This piece closes the front of a 1.3 kW servo motor, holds the shaft's front bearing and bolts the motor to its machine. All depths run back from the mounting face; angles run anticlockwise from the right, seen from the machine.

- Machine: 130 mm square face, corners inside a 165 mm circle; 110 h7 pilot, 6 mm proud; four M8 screws from behind on a 145 mm circle, at 45°.
- Frame: starts at 13 mm; 118 mm bore; four M6 threads at 67 mm radius, from 60° every 90°. Heads stay below the face. Coolant must stay out.
- Bearing: 62 x 16 mm, front at 5 mm. A steel plate clamps it from behind, drawn by three M4 screws from the front at 45 mm radius, from 30° every 120°.
- A 102.8 mm cover, 8 mm thick, lies flush in the pilot.
- Windings begin at 28 mm.

The bearing brings 1,113 N radially and 473 N of thrust; torque peaks at 23.3 N m. We need 6,000 a year.

Ribs, bosses and a deep hub at 6,000 a year point to an A380 die casting, turned where it fits something. The bearing seat and the frame spigot both open to the rear, so they can be cut together and stay concentric.

The 3 mm web in front of the bearing takes the plate's 1,500 N clamp and at most 473 N of thrust: 1,973 / (π × 62 × 3) = 3.4 MPa of shear, which is little for A380. Six ribs tie the hub to the spigot, and three of them carry the M4 bosses. The seat is 15.8 mm deep, so the bearing stands 0.2 mm proud and the plate really clamps it.

The ears are 12 mm thick under the M8 heads. Between the screws, channels from behind thin the rim, which keeps the casting even. The M6 heads sink 6.5 mm, and the face plate is 7 mm thick to enclose them: at 150° and 330° their 11 mm sinks reach 39 mm from the centre line, 0.7 mm past the body's side, and would break out behind a 5 mm plate. A groove in the 5 mm spigot takes a 1.5 mm O-ring, and the pilot's root is relieved by 0.2 mm so that the flat face seats first.

CAD program (FreeCAD, mm):

```python
"""Front bracket. z = 0 is the mounting face and z points toward the machine, so depths behind the face are negative."""

import FreeCAD as App
import Part
from FreeCAD import Vector
from math import degrees, radians, sin, sqrt, tan

CLEAR = {2.5: 2.9, 3: 3.4, 4: 4.5, 6: 6.6, 8: 9.0}
PLAY = 0.04  # off a spigot that centres
LEAD_IN = 0.5
STOCK = 0.5  # on the machined faces of die castings
DRAFT, CORE_DRAFT = 1.5, 3
GROOVE_W = 2
GROOVE_DEPTH = 1.2
GROOVE_LAND = 1.5
SQUARE, CORNER_R, PLATE_T, EAR_T, EAR_W, EAR_WEB_R, FRONT_T = 130, 23, 7, 12, 19, 70, 13  # the plate is thicker than the M6 sinks are deep
PILOT_D, PILOT_H, RELIEF_D, RELIEF_DEPTH = 110, 6, 116, 0.2
MOUNT_PCD, MOUNT_ANGLE = 145, 45
TIE_R, TIE_ANGLE, TIE_SINK_D, TIE_SINK = 67, 60, 11, 6.5
PAD_WALL, PAD_POCKET_DEPTH = 2, 9
SEAL_COVER_D = 103
SEAL_COVER_T = 8
RETAINER_R = 45
RETAINER_ANGLE = 30
RETAINER_BOSS_D = 12
TOP_W = 81
SIDE_W = 77
STATOR_D = 118
FRONT_BEARING = (30, 62, 16)
WEB_T, HUB_WALL, RIB_T, SPIGOT_L, SPIGOT_WALL = 3, 4, 3, 5, 3.5
FRONT_SHOULDER_D = 54
BEARING_NIP = 0.2  # the bearing stands proud; the retainer's lobes spring down on to their bosses and clamp it with 1.5 kN
RECESS_X = PILOT_H - SEAL_COVER_T
FRONT_SEAT_X = RECESS_X - WEB_T
FRONT_HUB_X = FRONT_SEAT_X - FRONT_BEARING[2]
HUB_FACE_X = FRONT_HUB_X + BEARING_NIP
X, Z = Vector(1, 0, 0), Vector(0, 0, 1)


def lean(depth, angle=DRAFT):
    """How far a drafted wall moves over its depth."""
    return depth * tan(radians(angle))


def outline(points):
    """A closed polygon; a third number rounds that corner."""
    places = [Vector(p[0], p[1], 0) for p in points]
    corners = []
    for i, p in enumerate(points):
        corner, radius = places[i], p[2] if len(p) == 3 else 0
        if not radius:
            corners.append([corner])
            continue
        back = (places[i - 1] - corner).normalize()
        ahead = (places[(i + 1) % len(places)] - corner).normalize()
        half = back.getAngle(ahead) / 2
        inward = (back + ahead).normalize()
        corners.append([corner + back * (radius / tan(half)),
                        corner + inward * (radius / sin(half) - radius),
                        corner + ahead * (radius / tan(half))])
    edges = []
    for i, corner in enumerate(corners):
        if len(corner) == 3:
            edges.append(Part.Arc(*corner).toShape())
        following = corners[(i + 1) % len(corners)][0]
        if (following - corner[-1]).Length > 1e-6:
            edges.append(Part.LineSegment(corner[-1], following).toShape())
    return Part.Wire(edges)


def turned(points):
    """A round piece from half its section, as (radius, z)."""
    face = Part.Face(outline(points)).rotated(Vector(), X, 90)
    return face.revolve(Vector(), Z, 360)


def drafted(start, end):
    """The solid between an outline and its offset: flat along the lines, conical along the arcs."""
    faces = [Part.Face(start), Part.Face(end)]
    for a, b in zip(start.Edges, end.Edges):
        a0, a1 = a.valueAt(a.FirstParameter), a.valueAt(a.LastParameter)
        b0, b1 = b.valueAt(b.FirstParameter), b.valueAt(b.LastParameter)
        if isinstance(a.Curve, Part.Circle):
            side = Part.LineSegment(a0, b0).toShape()
            faces.append(side.revolve(a.Curve.Center, a.Curve.Axis, degrees(a.LastParameter - a.FirstParameter)))
        else:
            faces.append(Part.Face(Part.makePolygon([a0, a1, b1, b0, a0])))
    shell = Part.makeShell(faces)
    shell.sewShape()
    return Part.makeSolid(shell)


def block(length, width, z, depth, radius=0, angle=DRAFT):
    """A rectangle at z, with round corners if wanted, that narrows downward over its depth."""
    wires = []
    for inset, level in ((0, z), (lean(depth, angle), z - depth)):
        x, y, r = length / 2 - inset, width / 2 - inset, radius - inset if radius else 0
        wires.append(outline([(-x, -y, r), (x, -y, r), (x, y, r), (-x, y, r)]).translated(Vector(0, 0, level)))
    return drafted(*wires)


def disc(radius, z, depth):
    """A round that narrows downward, clipped to the stator's square."""
    cone = Part.makeCone(radius - lean(depth), radius, depth, Vector(0, 0, z - depth))
    return cone.common(block(STATOR_D, STATOR_D, z, depth))


def around(shape, radius, count, angle):
    """Copies on a pitch circle, the first one at that angle."""
    moved = shape.translated(Vector(radius, 0, 0))
    return [moved.rotated(Vector(), Z, angle + i * 360 / count) for i in range(count)]


def spigot(bore, z, way):
    """From shoulder to end: a spigot for that bore, with its O-ring groove and lead-in."""
    r, root = (bore - PLAY) / 2, bore / 2 - GROOVE_DEPTH
    steps = [(r, 0), (r, GROOVE_LAND), (root, GROOVE_LAND), (root, GROOVE_LAND + GROOVE_W), (r, GROOVE_LAND + GROOVE_W),
             (r, SPIGOT_L - LEAD_IN), (r - LEAD_IN, SPIGOT_L)]
    return [(radius, z + way * along) for radius, along in steps]


def body(z, depth):
    """The motor's cross-shaped outline, with round shoulders that clear the mounting screws."""
    return [disc(SQUARE / 2, z, depth), block(TOP_W, SQUARE, z, depth), block(SQUARE, SIDE_W, z, depth)]


def channel_outline(inset, z):
    """A cross with round shoulders; its inner corners open into rounds as the walls lean in."""
    reach, half = SQUARE / 2 - PAD_WALL, SIDE_W / 2 - PAD_WALL
    tip = 0.01  # radius of the inner corners at the mouth
    centre = Vector(half + tip, sqrt((reach + tip) ** 2 - (half + tip) ** 2), 0)
    outward = Vector(centre).normalize()
    r, w = reach - inset, half - inset
    shoulder = outward * r
    middle = centre - (outward + X).normalize() * (tip + inset)
    wall, end = Vector(w, centre.y, 0), Vector(w, r, 0)

    def swap(v):
        return Vector(v.y, v.x, 0)

    quarter = [Part.LineSegment(swap(end), swap(wall)).toShape(),
               Part.Arc(swap(wall), swap(middle), swap(shoulder)).toShape(),
               Part.Arc(swap(shoulder), Vector(r / sqrt(2), r / sqrt(2), 0), shoulder).toShape(),
               Part.Arc(shoulder, middle, wall).toShape(),
               Part.LineSegment(wall, end).toShape(),
               Part.LineSegment(end, Vector(-w, r, 0)).toShape()]
    edges = [edge.rotated(Vector(), Z, 90 * i) for i in range(4) for edge in quarter]
    return Part.Wire(edges).translated(Vector(0, 0, z))


def rim_channels(inside):
    """They thin the bracket's rim from behind, between the screws and outside the O-ring."""
    mouth, slope = -FRONT_T - STOCK, CORE_DRAFT + 0.4
    floor = mouth + PAD_POCKET_DEPTH
    inset = lean(PAD_POCKET_DEPTH, slope)
    channels = drafted(channel_outline(0, mouth), channel_outline(inset, floor))
    core = Part.makeCone(inside, inside + inset, PAD_POCKET_DEPTH, Vector(0, 0, mouth))
    pad = block(2 * TIE_SINK_D, TIE_SINK_D + 4, floor, PAD_POCKET_DEPTH, 2, slope)
    return channels.cut(core).cut(around(pad, TIE_R, 4, TIE_ANGLE))


def front_bracket_casting():  # hub, ribs, bosses and spigot
    pilot, ring = PILOT_D / 2 + STOCK, STATOR_D / 2 + STOCK
    hub, room = FRONT_BEARING[1] / 2 + HUB_WALL, STATOR_D / 2 - SPIGOT_WALL
    ring_end, hub_end, web = -FRONT_T - SPIGOT_L - STOCK, HUB_FACE_X - STOCK, FRONT_SEAT_X - STOCK

    plate = block(SQUARE, SQUARE, STOCK, PLATE_T + STOCK, CORNER_R)
    # ears, on webs between the pads
    ear = block(2 * EAR_W, EAR_W, STOCK, EAR_T + STOCK, EAR_W / 2)
    ears = [disc(EAR_WEB_R, STOCK, EAR_T + STOCK)] + around(ear, MOUNT_PCD / 2 - EAR_W / 2, 4, MOUNT_ANGLE)
    spigots = turned([(0, ring_end), (ring, ring_end), (ring + lean(SPIGOT_L), -FRONT_T), (pilot + lean(PILOT_H), 0), (pilot, PILOT_H), (0, PILOT_H)])
    casting = plate.multiFuse(body(STOCK, FRONT_T + 2 * STOCK) + ears + [spigots]).removeSplitter()

    casting = casting.cut(turned([(0, hub_end), (room + lean(3, CORE_DRAFT), hub_end), (room - lean(13, CORE_DRAFT), web, 1.5), (0, web)]))
    height = web - hub_end
    hub_core = Part.makeCone(hub, hub + lean(height), height, Vector(0, 0, hub_end))
    # ribs; three of them carry the retainer's bosses
    rib = block(room - hub + 3, RIB_T + 0.5, web, FRONT_T + web, angle=CORE_DRAFT)
    boss = Part.makeCone(RETAINER_BOSS_D / 2 - lean(height, CORE_DRAFT), RETAINER_BOSS_D / 2, height, Vector(0, 0, hub_end))
    casting = casting.multiFuse([hub_core] + around(rib, (hub + room) / 2, 6, RETAINER_ANGLE)
                                + around(boss, RETAINER_R, 3, RETAINER_ANGLE)).removeSplitter()
    return casting.cut(rim_channels(ring + 0.3))


def drill(diameter):
    """Long enough to go through all."""
    return Part.makeCylinder(diameter / 2, 50, Vector(0, 0, -35))


pilot, recess, seat, hole, out = (PILOT_D - PLAY / 2) / 2, SEAL_COVER_D / 2, FRONT_BEARING[1] / 2, FRONT_SHOULDER_D / 2, SQUARE
bracket = front_bracket_casting()
bracket = bracket.cut(turned([(out, 0), (RELIEF_D / 2, 0), (pilot, -RELIEF_DEPTH), (pilot, PILOT_H - LEAD_IN), (pilot - LEAD_IN, PILOT_H), (out, PILOT_H)]))
bracket = bracket.cut(turned([(0, PILOT_H), (recess, PILOT_H), (recess, RECESS_X), (hole, RECESS_X), (hole, FRONT_SEAT_X), (seat, FRONT_SEAT_X),
                              (seat, HUB_FACE_X + LEAD_IN), (seat + LEAD_IN, HUB_FACE_X), (recess + 1, HUB_FACE_X), (recess + 1, -FRONT_T - SPIGOT_L),
                              *spigot(STATOR_D, -FRONT_T, -1)[::-1], (out, -FRONT_T), (out, FRONT_HUB_X - 1), (0, FRONT_HUB_X - 1)]))
bracket = bracket.cut(around(drill(CLEAR[8]), MOUNT_PCD / 2, 4, MOUNT_ANGLE))
sink = Part.makeCylinder(TIE_SINK_D / 2, TIE_SINK + 1, Vector(0, 0, -TIE_SINK))
bracket = bracket.cut(around(drill(CLEAR[6]).fuse(sink), TIE_R, 4, TIE_ANGLE))
bracket = bracket.cut(around(drill(CLEAR[4]), RETAINER_R, 3, RETAINER_ANGLE))

result = bracket.removeSplitter()
Part.show(result)
```
